- Sliding lower half of a toy vehicle's spring strut, without oil.
- Datum: lower pivot axis, measuring along the strut.
- Pivot: a shoulder screw, 4 mm across and 3.6 long between the gear cover's face and its own head; this part turns on it.
- Acetal sleeve above: 4.3 mm bore. At full bump its mouth is 9.4 mm from the datum and its bore's floor 32.3 mm; extended, both are 11.6 mm further off.
- The mouth lands on this part at full bump, with 160 N.
- Spring: 13 mm outside, 10.8 inside, lower end at 8 mm; it pushes with up to 16.5 N.
- Outdoors, with grit and damp.
- Yearly need: 200,000.

The mating sleeve is acetal, so the rod is PA6: two different plastics wear better on each other dry, and nylon is tough under the landing blow.

The stem is 4 mm across and 31.3 mm long from the pivot. That leaves 1 mm to the bore's floor at full bump, so the tip never strikes. The blow goes instead through the mouth of the sleeve into a spigot at 9.4 mm, which also centres the spring on its 15 mm flange. The stem itself carries no thrust and can stay slim.

Below the flange, a flat neck of 6.6 x 3 mm carries the 160 N at 8 MPa. The eye is 3.2 mm wide on a 3.6 mm shoulder, with a 4.2 mm hole, so tightening the screw can't pinch it.

It is moulded lying down. The stem then needs no draft along its length and slides the same at every point of the stroke.

The model, in OpenSCAD:

```openscad
// Shock rod.

$fn = 96;

DRAFT = 1;
LEAD_IN = 0.4;
PIVOT_HOLE = 4.2;  // runs on a 4 mm pin or shoulder
AXLE = [0, 42.5];
HINGE = [-52, 39];  // on the line of the axles, so that the belts don't load the springs
HINGE_TRAVEL = 10;
HOUSING_REAR = 17;
SHOCK_FOOT = [HOUSING_REAR, 13.5];
SHOCK_TOP = [-14, 97];
SHOCK_BOTTOM = AXLE + SHOCK_FOOT;
SHOCK_SHUT = polar(HINGE, norm(SHOCK_BOTTOM - HINGE), bearing(HINGE, SHOCK_BOTTOM) + HINGE_TRAVEL);  // its lower eye at full bump
SHOCK_SHUT_L = norm(SHOCK_SHUT - SHOCK_TOP);
SEAT_Z = 8;
SEAT_D = 15;
SEAT_T = 1.8;
SPIGOT_D = 10.4;
SPIGOT_H = 1.4;
SHOCK_ROD_D = 4;
ROD_EYE = [8, 3.2];
NECK = [6.6, 3];

function polar(start, length, angle) = start + length * [cos(angle), sin(angle)];

function bearing(start, end) = atan2(end[1] - start[1], end[0] - start[0]);

function span(middle, width) = [middle - width / 2, middle + width / 2];

// A round boss or core along z, d across at its root and drafted toward its tip.
module peg(d, root, tip, draft = DRAFT) {
    translate([0, 0, root])
        cylinder(h = tip - root, r1 = d / 2, r2 = d / 2 - (tip - root) * tan(draft));
}

// A block between two x and two y at its root, drafted toward its tip along z.
module pad(xs, ys, root, tip, draft = DRAFT) {
    size = [xs[1] - xs[0], ys[1] - ys[0]];
    inset = 2 * (tip - root) * tan(draft);
    translate([(xs[0] + xs[1]) / 2, (ys[0] + ys[1]) / 2, root])
        linear_extrude(height = tip - root, scale = [1 - inset / size[0], 1 - inset / size[1]])
            square(size, center = true);
}

// Eye, neck, spring seat and stem of a shock part. The seat's faces are slightly coned, as it is moulded lying down.
module shock_end(stem_d, stem_z, eye) {
    cone = SEAT_D / 2 * tan(DRAFT);
    back = SEAT_Z - SEAT_T;
    spigot = SEAT_Z + SPIGOT_H;

    rotate_extrude()
        polygon([
            [0, back - cone],
            [SEAT_D / 2, back],
            [SEAT_D / 2, SEAT_Z - cone / 6],
            [SPIGOT_D / 2, SEAT_Z + cone / 8],
            [SPIGOT_D / 2 - 0.3, spigot - cone / 2],
            [stem_d / 2, spigot],
            [stem_d / 2, stem_z - LEAD_IN],
            [stem_d / 2 - LEAD_IN, stem_z],
            [0, stem_z + cone / 3]
        ]);

    rotate([90, 0, 0])
        for (side = [0, 1])
            mirror([0, 0, side]) {
                pad(span(0, NECK[0]), [0, back + 0.5], 0, NECK[1] / 2);
                peg(eye[0], 0, eye[1] / 2);
            }
}

module shock_rod() {
    difference() {
        shock_end(SHOCK_ROD_D, SHOCK_SHUT_L - SEAT_Z - 0.5, ROD_EYE);
        rotate([90, 0, 0])
            peg(PIVOT_HOLE, -SEAT_D, SEAT_D, 0);
    }
}

shock_rod();
```
